Suction pads on a slab lifter can be turned by 90° under their carriers. The part is the carrier's bottom plate, on which that swivel is mounted.

- All positions count from the swivel's axis.
- Above: a square cage tube, 70 mm outside, 5 mm wall, centred on the axis.
- Swivel pin: M16, pulled up against the plate's underside by a nut inside the cage.
- Below: a sliding disc, 78 mm in diameter and 1 mm thick, which needs support over its whole face. Under it turns the pad's base plate.
- Swivel lock: M18 x 1 with a threaded neck 6 mm long, 60 mm from the axis, at one side of the beam.
- Stop pin: 8 mm, pressed in 24 mm from the axis on the opposite side.
- Loads: 2650 N straight down; with the slab upright, 1226 N sideways, 54 mm below the plate.
- Wet, with abrasive slurry.
- Quantity: 600 a year.

The disc and the cage set the outline. A plate 82 mm square backs the 78 mm disc right to its edge, so the 66 N m from an upright slab (1226 N x 54 mm) can press on its full diameter. The same size leaves a 6 mm ledge round the cage for the weld.

The lock sits outside the square, on a tongue 28 mm wide that leaves 5 mm of steel round the 18 mm thread. The corners where the tongue begins are rounded to 10 mm.

The plate is 6 mm thick, equal to the lock's threaded neck, which therefore ends flush below. In a 5 mm plate it would stick out by 1 mm and rub on the base plate that turns there.

I use S355, laser-cut and welded to the cage. The pin's hole is 16.25 mm, close on the M16 thread, and the stop's hole is 8 mm. Holes and thread are finished from below after welding, so that distortion does not shift the lock against the swivel.

CAD program (OpenSCAD, mm):

```openscad
// Cage foot.

$fn = 96;

CARRIER_T = 6;
STOP_PIN_D = 8;
INDEX_R = 60;
STOP_R = 24;
TAB_R = 14;
FOOT_W = 82;
PLUNGER_M = 18;
CLEAR_16 = 16.25;

CORNER_R = 12;
FILLET_R = 10;
eps = 0.01;

module outline() {
    // round the inner corners between foot and tab
    offset(r = -FILLET_R) offset(delta = FILLET_R) {
        offset(r = CORNER_R)
            square(FOOT_W - 2 * CORNER_R, center = true);
        hull() {
            circle(r = TAB_R);
            translate([0, -INDEX_R]) circle(r = TAB_R);
        }
    }
}

module hole(d) {
    translate([0, 0, -eps])
        cylinder(d = d, h = CARRIER_T + 2 * eps);
}

difference() {
    linear_extrude(height = CARRIER_T) outline();
    hole(CLEAR_16);
    translate([0, -INDEX_R, 0]) hole(PLUNGER_M);  // M18 x 1
    translate([0, STOP_R, 0]) hole(STOP_PIN_D);
}
```
